We need the stationary ring of a gearbox roller bearing, 20,000 a year. It sits in a 72 mm H7 housing bore against a shoulder with a 65 mm opening and a 1 mm fillet. Its width is 19 mm, to ISO 492 normal class.

Twelve rollers, 11 mm in diameter and 12 mm long, run inside it, centred on its mid-width. They roll on an inner raceway of 40.46 mm and need 0.05 mm of radial play. The ring must also hold them lengthwise, with 0.04 mm of end play. Their corners are R0.7. Their end rims are domed to R50, starting 4.16 mm from the roller's axis. A cage 57.4 mm in outside diameter slides in endways and turns inside the ring, floating about 0.2 mm.

The worst roller presses with 20 kN. Thrust of 1 kN reaches the ring through the roller ends. It runs in gear oil at up to 150 °C.

Line contact at 20 kN calls for 100Cr6, through-hardened, then tempered at just over 200 °C to about 60 HRC, so that the ring keeps its size at 150 °C. The ring is turned from tube, hardened, then ground. The raceway is 40.46 + 2 × 11 + 0.05 = 62.51 mm, which leaves a 4.7 mm wall.

A rib on each side holds the rollers. The rib faces lean back by 0.5 degrees, so the domed rims touch them 0.9 mm above the raceway, where the faces stand 12.04 mm apart. The rib bore of 59.2 mm carries the faces up to 1.45 mm and clears the cage by 0.9 mm. Both sides are alike, so the ring fits either way round.

Undercuts 0.65 mm wide and 0.2 mm deep let the grinding wheel run out, and end the raceway inside the rollers' corners. The outside corners are turned as an R1 between two shallow cones. These run out in the ground faces and clear the 1 mm fillet.

The model, in OpenSCAD:

```openscad
// Outer ring. Raceway between two ribs; both sides are alike.

$fn = 360;

OUTSIDE = 72;
WIDTH_BAND = 0.01;  // each way: ISO 492 allows 0.02 of variation, and no ring over its nominal width
WIDTH = 19 - WIDTH_BAND;
CORNER_R = 1;  // between two cones, which run out in the ground seat and face beyond the 1.1 corner of ISO 582
CORNER_DROP = 0.35;  // under the seat, where the cones meet
CORNER_RISE = 0.25;  // under the face, where the cones meet
CORNER_LENGTH = 2.2;  // along the seat
CORNER_REACH = 1.3;  // along the face
ROLLER_LENGTH = 12;
CONTACT = 0.9;  // height over the raceway at which dome and rib touch; thrust lifts it to 1.2
END_PLAY = 0.04;  // of a roller between the outer ribs
OUTER_RACE = 62.51;  // leaves no less than the 40.5 of ISO 246 under the rollers
RIB_LEAN = 0.5 * PI / 180;  // the rib faces lean back further than a roller can tilt
RIB = (WIDTH - ROLLER_LENGTH - END_PLAY) / 2 + CONTACT * RIB_LEAN;  // width at the raceway
OUTER_RIB_D = 59.2;
RIB_CHAMFER = 0.5;
RIB_EDGE = 0.2;  // broken where the roller ends slide
UNDERCUT_WIDTH = 0.65;  // ends inside the roller's corner, so that the raceway's edge carries nothing
UNDERCUT_DEPTH = 0.2;  // into the raceway only; the rib's face is ground on round the root
OUTER_ROOT_R = 0.2;
ARC_STEPS = 12;  // segments in each fillet

function unit(v) = v / norm(v);

// Arc of radius r that rounds the corner p between its neighbours a and b.
function fillet(a, p, b, r) =
    let (
        u = unit(a - p),
        v = unit(b - p),
        half = acos(u * v) / 2,
        inward = unit(u + v),
        centre = p + inward * r / sin(half),
        middle = atan2(-inward[1], -inward[0]),
        reach = sign(cross(u, v)) * (90 - half)
    )
    [for (i = [0 : ARC_STEPS])
        let (t = middle + reach * (1 - 2 * i / ARC_STEPS))
        centre + r * [cos(t), sin(t)]];

// Level of a lower rib's face at this height over its raceway.
function rib_face(height) = RIB - height * RIB_LEAN;

// A lower rib, from its top over the broken edge and down the face to the root of the undercut.
function rib_side(race, rib) =
    let (height = abs(rib - race), way = sign(rib - race))
    [[rib, RIB - RIB_EDGE],
     [rib - way * RIB_EDGE, rib_face(height - RIB_EDGE)],
     [race - way * UNDERCUT_DEPTH, rib_face(-UNDERCUT_DEPTH)]];

out = OUTSIDE / 2;
rib = OUTER_RIB_D / 2;
race = OUTER_RACE / 2;
corner = [out - CORNER_DROP, CORNER_RISE];
side = rib_side(race, rib);
undercut = [race + UNDERCUT_DEPTH, RIB + UNDERCUT_WIDTH];
face_end = [out - CORNER_REACH, 0];
seat_end = [out, CORNER_LENGTH];

lower = [
    [race, RIB + UNDERCUT_WIDTH],
    undercut,
    each fillet(undercut, side[2], side[1], OUTER_ROOT_R),
    side[1],
    side[0],
    [rib, RIB_CHAMFER],
    [rib + RIB_CHAMFER, 0],
    face_end,
    each fillet(face_end, corner, seat_end, CORNER_R),
    seat_end
];
upper = [for (i = [len(lower) - 1 : -1 : 0]) [lower[i][0], WIDTH - lower[i][1]]];

module section() {
    polygon(concat(lower, upper));
}

rotate_extrude() section();
```
